A child starts the toy robot with this button, and must know it by eye or finger without reading.

Take the top of the switch's plunger as datum, z up. The plunger is 3.5 mm across and needs 1.6 N over 0.3 mm; its own spring returns it. The switch must never be held down by the shell.

The button comes up through a window of 15.8 x 8.0 mm in the robot's arch, centred over the plunger, with its long side across the robot. The window's lower edge lies at z = 1.6 and has a 0.25 mm chamfer. Below it is a pocket of 18.5 x 10.7 mm. The arch's outer surface is about 6.7 mm above the plunger and falls by some 13 degrees toward the robot's side.

The button must not come out through the window. Indoor use, inky fingers. We build 60,000 robots a year, with one such button each.

The shell traps the button and the switch springs it, so it needs no fastening of its own. It is a moulded ABS cap, 15.4 x 7.6 mm, with 0.2 mm of play all round in the window.

A flange 1.2 mm thick stands out by 1.1 mm at its foot. Its top lies 0.4 mm below the window's edge, so the shell cannot press the switch. The 0.4 mm radius where cap meets flange is cleared by the window's chamfer.

The top follows the arch and stands about 1.5 mm above it. A triangle outline, raised a further 0.6 mm, marks it as start.

A solid block this deep would sink as it cools. Two pockets from below leave walls of 1.2 mm, a roof of about 1.5 and a 1 mm web across the middle. That web stands on the plunger and carries the finger's force straight down.

CAD program (CadQuery, mm):

```python
"""Start button, drawn in its place on the robot: the top of the switch's plunger lies at x = -20, y = 0, z = 80, and -x points to the robot's side.
The arch's outer surface lies 2 mm over the body that is drawn here; a negative inset lies outside that body."""

import math
import cadquery as cq

SIDES = (1, -1)
BODY_ROWS = [(3, 50, -44, 68, 2.4, 3.3, -3), (6.5, 53.3, -49, 72, 2.4, 3.55, -2.5), (10.5, 54.5, -51, 74, 2.4, 3.7, -2.3), (20, 54.9, -52.7, 73.75, 2.41, 3.7, -2.9),
             (30, 54.6, -53.4, 73.45, 2.45, 3.7, -2.85), (40, 53.6, -52.7, 73.05, 2.52, 3.7, -2.15), (50, 51.9, -50.2, 71.8, 2.6, 3.68, -0.95), (60, 49, -46, 67, 2.65, 3.5, 1),
             (70, 44, -40, 57, 2.6, 3.4, 3.8), (78, 36.5, -32, 43, 2.35, 3.3, 5.5), (83, 26.5, -23, 30, 2.1, 3, 5),
             (85.7, 15, -13.5, 16, 2, 2.6, 3), (86.7, 4, -4, 4, 2, 2, 0.5)]


def blend(rows, steps, count):
    """count rows at even steps, on smooth curves that pass through the given rows and never overshoot them."""
    rates = [[(v - u) / h for u, v in zip(a, b)] for a, b, h in zip(rows, rows[1:], steps)]
    slopes = [rates[0], *([2 * p * q / (p + q) if p * q > 0 else 0 for p, q in zip(a, b)] for a, b in zip(rates, rates[1:])), rates[-1]]
    out = []
    for i in range(count):
        s, k = i * sum(steps) / (count - 1), 0
        while k < len(steps) - 1 and s > steps[k]:
            s, k = s - steps[k], k + 1
        t, h = s / steps[k], steps[k]
        out.append([(1 + 2 * t) * (1 - t) ** 2 * a + t * (1 - t) ** 2 * h * p + t * t * (3 - 2 * t) * b + t * t * (t - 1) * h * q
                    for a, b, p, q in zip(rows[k], rows[k + 1], slopes[k], slopes[k + 1])])
    return out


def body_rows(count):
    return blend(BODY_ROWS, [math.dist(a[:3], b[:3]) ** 0.7 for a, b in zip(BODY_ROWS, BODY_ROWS[1:])], count)


def body_grid(levels=25, around=32):
    grid = []
    for z, half, front, rear, full_front, full_rear, swell in body_rows(levels):
        ring = []
        for k in range(around):
            c, s = math.cos(2 * math.pi * k / around), math.sin(2 * math.pi * k / around)
            n, depth = (full_rear, rear) if s > 0 else (full_front, -front)
            r = (abs(c) ** n + abs(s) ** n) ** (-1 / n)
            wide = half + swell * math.sin(min(2.5 * math.asin(max(s, 0)), math.pi / 2)) ** 2
            ring.append(cq.Vector(wide * r * c, depth * r * s, z))
        grid.append(ring)
    return grid


def inset_grid(grid, inset):
    """Each point moved inward along the surface's normal; the first and last sections stay flat."""
    out, n = [], len(grid[0])
    for i, ring in enumerate(grid):
        moved = []
        for k, p in enumerate(ring):
            along = ring[(k + 1) % n] - ring[k - 1]
            across = grid[min(i + 1, len(grid) - 1)][k] - grid[max(i - 1, 0)][k]
            moved.append(p - along.cross(across).normalized() * inset)
        if i in (0, len(grid) - 1):
            level = sum(p.z for p in moved) / n
            moved = [cq.Vector(p.x, p.y, level) for p in moved]
        out.append(moved)
    return out


def body(inset=0.0):
    """The egg of the body, or the room that lies inset under its skin."""
    wires = []
    for ring in inset_grid(body_grid(), inset):
        half = len(ring) // 2
        ways = [(ring[1] - ring[-1]) * 0.5, (ring[half + 1] - ring[half - 1]) * 0.5]
        wires.append(cq.Wire.assembleEdges([
            cq.Edge.makeSpline(points, tangents=way, parameters=list(range(half + 1)), scale=False)
            for points, way in ((ring[:half + 1], ways), (ring[half:] + ring[:1], ways[::-1]))]))
    return cq.Workplane(obj=cq.Solid.makeLoft(wires))


BUTTON_X = 20
BUTTON_SIZE = (15.4, 7.6)
BUTTON_RISE = 3.5
TOP_BOARD_Z = 75
TACT_HEIGHT = 5
BUTTON_FLANGE = 1.2
BUTTON_WALL = 1.2
BUTTON_STEM = 1
BUTTON_CORNER = 0.5
FLANGE_CORNER = 0.4


def rounded(length, width, radius, at):
    return cq.Sketch().rect(length, width).vertices().fillet(radius).reset().moved(cq.Location(at))


def ruled(*sketches):
    return cq.Workplane("XY").placeSketch(*sketches).loft(ruled=True)


def button_plan(z, grow=0.0):
    return rounded(BUTTON_SIZE[0] + 2 * grow, BUTTON_SIZE[1] + 2 * grow, 1 + grow, (BUTTON_X, 0, z))


def button_pocket(side):
    """One of the two pockets beside a cap's stem, with its corners rounded."""
    length, width = (BUTTON_SIZE[0] - BUTTON_STEM) / 2 - BUTTON_WALL, BUTTON_SIZE[1] - 2 * BUTTON_WALL
    x, foot = BUTTON_X + side * (BUTTON_STEM + length) / 2, TOP_BOARD_Z + TACT_HEIGHT - 1
    return (
        ruled(*(rounded(length - less, width - less, BUTTON_CORNER + 0.3, (x, 0, z)) for z, less in ((foot, 0), (93, 0.4))))
        .intersect(body(1.5 - BUTTON_RISE))
        # the rim of the roof, without the body's seam that crosses it near y = 0
        .edges()
        .filter(lambda e: e.BoundingBox().zmin > foot + 1 and max(abs(e.startPoint().y), abs(e.endPoint().y)) > 1)
        .fillet(BUTTON_CORNER)
    )


def button(side, sign):
    """A cap that follows the arch, with a raised sign, a flange under the arch and a stem that meets its switch."""
    stem_z = TOP_BOARD_Z + TACT_HEIGHT
    flange_top = stem_z + BUTTON_FLANGE
    length, width = BUTTON_SIZE
    flange = (
        cq.Workplane("XY", origin=(BUTTON_X, 0, stem_z))
        .box(length + 2.2, width + 2.2, BUTTON_FLANGE, centered=(True, True, False))
        .edges("|Z").fillet(2.1)
    )
    part = (
        ruled(button_plan(stem_z + 0.7), button_plan(93, -0.15))
        .intersect(body(-BUTTON_RISE))
        .union(sign.intersect(body(-BUTTON_RISE - 0.6)))
        .union(flange)
        # where the cap meets the top of the flange
        .edges(cq.selectors.BoxSelector(
            (BUTTON_X - length / 2 - 0.1, -width / 2 - 0.1, flange_top - 0.05),
            (BUTTON_X + length / 2 + 0.1, width / 2 + 0.1, flange_top + 0.05)))
        .fillet(FLANGE_CORNER)
    )
    for s in SIDES:
        part = part.cut(button_pocket(s))
    return part.mirror("YZ") if side < 0 else part


corners = [(BUTTON_X - 3.6, -2.9), (BUTTON_X + 4.4, 0), (BUTTON_X - 3.6, 2.9)]
outline = cq.Workplane("XY", origin=(0, 0, 83)).polyline(corners).close()
inside = cq.Workplane("XY", origin=(0, 0, 83)).polyline(corners).close().offset2D(-1, "intersection")

result = button(-1, outline.extrude(11).cut(inside.extrude(11)))
```
